- **Datum:** the point on this part's axis nearest the wheel's axis, 23 mm away; distances run towards the motor.
- **Job:** turns a plastic wheel at 30:1 in a linear actuator.
- **Wheel:** 30 teeth, tip circle 39.3 mm, 12 mm wide, right-hand helix of 8.5°, 20° flanks. Pitch 3.97 mm along this part; tooth gaps 1.8 mm wide at the pitch line.
- **Motor shaft:** 8 mm across, ending at 15 mm, with a 2.5 mm cross hole at 19.5 mm for a spring pin. The motor's bearing takes the thrust.
- **Far end:** an oil-filled bronze bush of 5 mm bore, from −13.2 to −7.2 mm, with the housing behind it. The bush must not be able to creep out.
- **Loads:** 0.40 N m, and 360 N along the axis, either way.
- **Room:** a 13.6 mm tunnel, up to 26 mm.
- **Life:** 10,000 cycles on one greasing.
- **Volume:** 50,000 a year.

Thread, journal and socket share one axis, so the part is turned from C45 bar. Thread and journal are then hardened for life on one greasing. The journal is ground and the flanks are polished, to spare the plastic teeth.

A 30:1 ratio on 30 teeth means one start, with a lead of 3.97 mm. The thread is 13 mm long and 11.2 mm across. It is only 1.7 mm thick at the pitch line, to enter the wheel's narrow gaps.

The socket for the shaft is 13 mm across, with 2.5 mm of wall. It can't start beside the thread, as the wheel's tips would hit it. At 11.5 mm they are 7.1 mm from the axis and clear it by 0.6 mm. A 6.1 mm neck bridges the distance, with a 1.5 mm radius where it meets the socket.

The shaft stops 0.5 mm short of the socket's floor, so the cross pin carries the 360 N both ways. The journal is 4.96 mm across, and the thread's shoulder stands 0.7 mm from the bush and keeps it in.

The part in build123d (millimetres):

```python
"""Worm."""

from math import radians, tan
from build123d import *

PRESSURE = 20
WORM_D, WORM_ROOT, WORM_NECK, WORM_LEAD, WORM_FLOOR, WORM_HALF, NECK_R = 11.2, 6.2, 6.1, 3.97, 1.6, 6.5, 1.5
WORM_START = -2.75 * WORM_LEAD
TIP_FIT = 4.96
TIP_Y = -12.7
SOCKET_D, SOCKET_Y, SOCKET_FLOOR, WORM_END = 13, 11.5, 14.5, 24
SHAFT_D = 8
CROSS_PIN = 2.5
CROSS_PIN_Y = 19.5
SUB = Mode.SUBTRACT


def spun(*steps, at=Location(), mode=Mode.ADD):
    """Revolves (height, diameter) steps about the z axis of a place."""
    with BuildSketch(Plane(at * Plane.XZ.location)) as half:
        Polygon((0, steps[0][0]), *[(d / 2, z) for z, d in steps], (0, steps[-1][0]), align=None)
    revolve(half.sketch, Axis.Z.located(at), mode=mode)


def cross_hole(d, z):
    with Locations(Location((0, 0, z), (0, 90, 0))):
        Hole(d / 2)


def cut_helix(crest, root, lead, flank, floor, start, turns):
    """Cuts a right-hand groove, outside or inside."""
    rim = crest / 2 + (0.2 if crest > root else -0.2)
    mouth = floor / 2 + abs(rim - root / 2) * tan(radians(flank))
    with BuildPart() as turn:
        with BuildLine():
            Helix(lead, lead, root / 2)
        with BuildSketch(Plane.XZ):
            Polygon((root / 2, -floor / 2), (rim, -mouth), (rim, mouth), (root / 2, floor / 2), align=None)
        sweep(is_frenet=True)
    for first in (0, 1):
        with Locations(*[(0, 0, start + k * lead) for k in range(first, turns, 2)]):
            add(turn.part, mode=SUB, clean=False)


with BuildPart() as worm:
    spun((-WORM_HALF, WORM_D - 2), (1 - WORM_HALF, WORM_D), (WORM_HALF, WORM_D))
    cut_helix(WORM_D, WORM_ROOT, WORM_LEAD, PRESSURE, WORM_FLOOR, WORM_START, 5)
    spun((TIP_Y, TIP_FIT - 0.8), (TIP_Y + 0.4, TIP_FIT), (-WORM_HALF, TIP_FIT))
    with BuildPart() as socket:
        spun((WORM_HALF, WORM_NECK), (SOCKET_Y, WORM_NECK), (SOCKET_Y, SOCKET_D), (WORM_END, SOCKET_D))
        fillet(socket.edges().filter_by(GeomType.CIRCLE).group_by(Axis.Z)[1].sort_by(SortBy.RADIUS)[0], NECK_R)
    spun((SOCKET_FLOOR, SHAFT_D), (WORM_END, SHAFT_D), mode=SUB)
    cross_hole(CROSS_PIN, CROSS_PIN_Y)

result = worm.part
```
